We need a soft stop for a robot's elbow. It fits over a cast aluminium lug that is 32.7 by 24.7 mm at its tip and widens toward its root by 1.5° a side. Two M5 threads, 10 mm deep, are in the tip, 16 mm apart along the longer side.

Lugs on the moving casting strike from either end of that longer side. They reach 18 mm below the tip. To stop the elbow at the right angle, they must meet the buffer 31 mm from the lug's middle. The motor can press with 412 N m at a radius of 101 mm, which is 4.1 kN. After a fault the elbow can also arrive at its full 220° a second, with a payload of 6 kg at 0.75 m from its axis. Nothing hard may stand where the blow lands. Expect oil, grease and 0 to 45 °C. Quantity: 1,500 a year. Service staff will replace it with an ordinary key.

One moulded saddle serves both directions, with a leg on each struck side and a bridge between them. Nitrile rubber stands the oil and grease, and compression moulding gives the shape in one step.

The block is 62 mm long, so each struck face stands 31 mm from the middle, with about 14 mm of rubber behind it. The legs reach 18 mm down, as far as the strikers do. Over a leg of 26 by 18 mm, 4.1 kN is about 9 MPa. That is a lot for rubber, so its set after repeated blows has to be tested. A blow at full speed is harder still. At 3.84 rad/s the payload alone brings ½ × 6 × 0.75² × 3.84² = 25 J. Taken up over 7 mm, half the leg, that is 3.6 kN on average besides the motor's push, or about 16 MPa in all. Rubber's force climbs from nothing, so the peak is at least twice that, about 15 kN or 33 MPa. The forearm's own mass adds to it, and so does the motor's rotor, which turns 121 times as fast as the elbow. The test must therefore include blows at full speed, and show that the leg does not tear and the lug does not crack. The slot follows the lug's 1.5° taper and backs the rubber evenly.

Both M5 screws sit in the 7 mm bridge, in pockets with a 3 mm floor, where nothing strikes them. The pockets are 11 mm wide for washers that spread the heads' load. The open sides lean by 3°, and the outer edges above the feet are rounded by 2 mm.

The model, in build123d:

```python
"""Elbow buffer."""

from math import radians, tan
from typing import NamedTuple
from build123d import *

PITCH = {3: 0.5, 4: 0.7, 5: 0.8, 6: 1.0, 8: 1.25, 10: 1.5, 12: 1.75, 14: 2.0, 16: 2.0}  # ISO coarse threads
CLEAR = {3: 3.4, 4: 4.5, 5: 5.5, 6: 6.6, 8: 9, 10: 11, 14: 15.5, 16: 18}  # clearance holes


class Holes(NamedTuple):
    """Like holes on a face whose z looks out of the metal. A counterbore (diameter, height) stands on that face."""

    face: Plane
    points: list
    d: float
    depth: float
    kind: str = "through"  # or "drilled", "tapped", "tapped through", "reamed", "reamed through"
    counterbore: tuple = ()

    def places(self, lift=0):
        return [self.face.location * Pos(x, y, lift) for x, y in self.points]

    def from_behind(self):
        return self._replace(face=Plane(self.face.location * Pos(0, 0, -self.depth) * Rot(180, 0, 0)), points=[(x, -y) for x, y in self.points])

    @property
    def drill_d(self):
        return round(self.d - PITCH[self.d], 2) if "tapped" in self.kind else self.d

    @property
    def drill_depth(self):
        return self.depth + 3 * PITCH[self.d] if self.kind == "tapped" else self.depth


class Buffer(NamedTuple):
    """A rubber buffer astride a lug, with a leg on each struck side. z counts from the lug's tip; lean is the lug's draft."""

    span: float
    width: float
    depth: float
    leg: float
    lean: float
    points: list


def face(way, x=0, y=0, z=0):
    """The plane through a point that looks along +x, -y and so on. Its own x is y on the x faces, and x on the others."""
    normal = [(1 if way[0] == "+" else -1) * (way[1] == a) for a in "xyz"]
    return Plane((x, y, z), (0, 1, 0) if way[1] == "x" else (1, 0, 0), normal)


DRAFT = 1.5
BUFFER_BRIDGE, BUFFER_FLOOR, BUFFER_WASHER = 7, 3, (5.3, 10, 1)  # the screws sit in the bridge, where nothing strikes them
BUFFER_DRAFT = 3  # of a buffer's open sides, where the halves of its mould shut on each other
ARM_INNER = -110
LOWER_LUG, UPPER_LUG = (-24, 20, 124, 164), (-29, 5, 500, 526)  # x, x, z, z
LUG_ROOT, LUG_Y, STOP_Y = ARM_INNER - 2, -88, -106
SHOULDER_BUFFER, ELBOW_BUFFER = (
    Buffer(x1 - x0, z1 - z0, LUG_Y - STOP_Y, leg, DRAFT, points) for (x0, x1, z0, z1), leg, points in ((LOWER_LUG, 16, [(-12, -8), (12, -8)]), (UPPER_LUG, 14, [(-8, 0), (8, 0)])))


def outline(plane, points, radius=0):
    """A polygon on a plane, with round corners if a radius is given."""
    with BuildSketch(plane) as sketch:
        turning = sum(a[0] * b[1] - a[1] * b[0] for a, b in zip(points, [*points[1:], points[0]]))
        Polygon(*(points if turning > 0 else points[::-1]), align=None)
        if radius:
            fillet(sketch.vertices(), radius)
    return sketch.sketch


def spin(points, plane=Plane.XY, radius=0, mode=Mode.ADD):
    """Revolves (radius, height) points about the plane's z; corners off the axis are rounded if a radius is given."""
    with BuildSketch(Plane(plane.origin, plane.x_dir, -plane.y_dir)) as sketch:
        Polygon(*points, align=None)
        if radius:
            fillet([v for v in sketch.vertices() if v.X > 1e-6], radius)
    revolve(sketch.sketch, Axis(plane.origin, plane.z_dir), mode=mode)


def hole_shape(holes):
    r, core = holes.d / 2, holes.drill_d / 2
    mouth = [(0, holes.counterbore[1]), (holes.counterbore[0] / 2, holes.counterbore[1]), (holes.counterbore[0] / 2, 0), (r, 0)] if holes.counterbore else [(0, 0.5), (r, 0.5)]
    if holes.kind == "tapped":
        foot = [(r, -holes.depth), (core, -holes.depth), (core, -holes.drill_depth), (0, -holes.drill_depth - core * tan(radians(20)))]
    elif holes.kind == "reamed":
        foot = [(r, -holes.depth), (r - 0.1, -holes.depth), (r - 0.1, -holes.depth - 1), (0, -holes.depth - 1 - (r - 0.1) * tan(radians(20)))]
    elif holes.kind == "drilled":
        foot = [(r, -holes.depth), (0, -holes.depth - r * tan(radians(20)))]
    else:
        foot = [(r, -holes.depth - 0.5), (0, -holes.depth - 0.5)]
    with BuildPart() as part:
        spin(mouth + foot)
    return part.part


def drill(*patterns):
    for holes in patterns:
        shape = hole_shape(holes)
        add([place * shape for place in holes.places()], mode=Mode.SUBTRACT)


def buffer_block(buffer):
    half, top = buffer.width / 2, buffer.width / 2 - (buffer.depth + BUFFER_BRIDGE) * tan(radians(BUFFER_DRAFT))
    with BuildPart() as part:
        extrude(outline(Plane.YZ, [(-half, -buffer.depth), (half, -buffer.depth), (top, BUFFER_BRIDGE), (-top, BUFFER_BRIDGE)]), buffer.span / 2 + buffer.leg, both=True)
    return part.part


def buffer_gap(buffer):
    """The room of the lug between the legs."""
    tip, foot = (buffer.span / 2 - (LUG_Y - LUG_ROOT - depth) * tan(radians(buffer.lean)) for depth in (0, buffer.depth))
    with BuildPart() as part:
        extrude(outline(Plane.XZ, [(-foot, -buffer.depth), (foot, -buffer.depth), (tip, 0), (-tip, 0)]), buffer.width, both=True)
        add(buffer_block(buffer), mode=Mode.INTERSECT)
    return part.part


def moulded_buffer(buffer, *patterns):
    with BuildPart() as part:
        add(buffer_block(buffer))
        fillet(part.edges().filter_by_position(Axis.Z, 1 - buffer.depth, BUFFER_BRIDGE + 1), 2)
        add(buffer_gap(buffer), mode=Mode.SUBTRACT)
        drill(Holes(face("+z", z=BUFFER_FLOOR), buffer.points, CLEAR[5], BUFFER_FLOOR, counterbore=(BUFFER_WASHER[1] + 1, BUFFER_BRIDGE)), *patterns)
    return part.part


result = moulded_buffer(ELBOW_BUFFER)
```
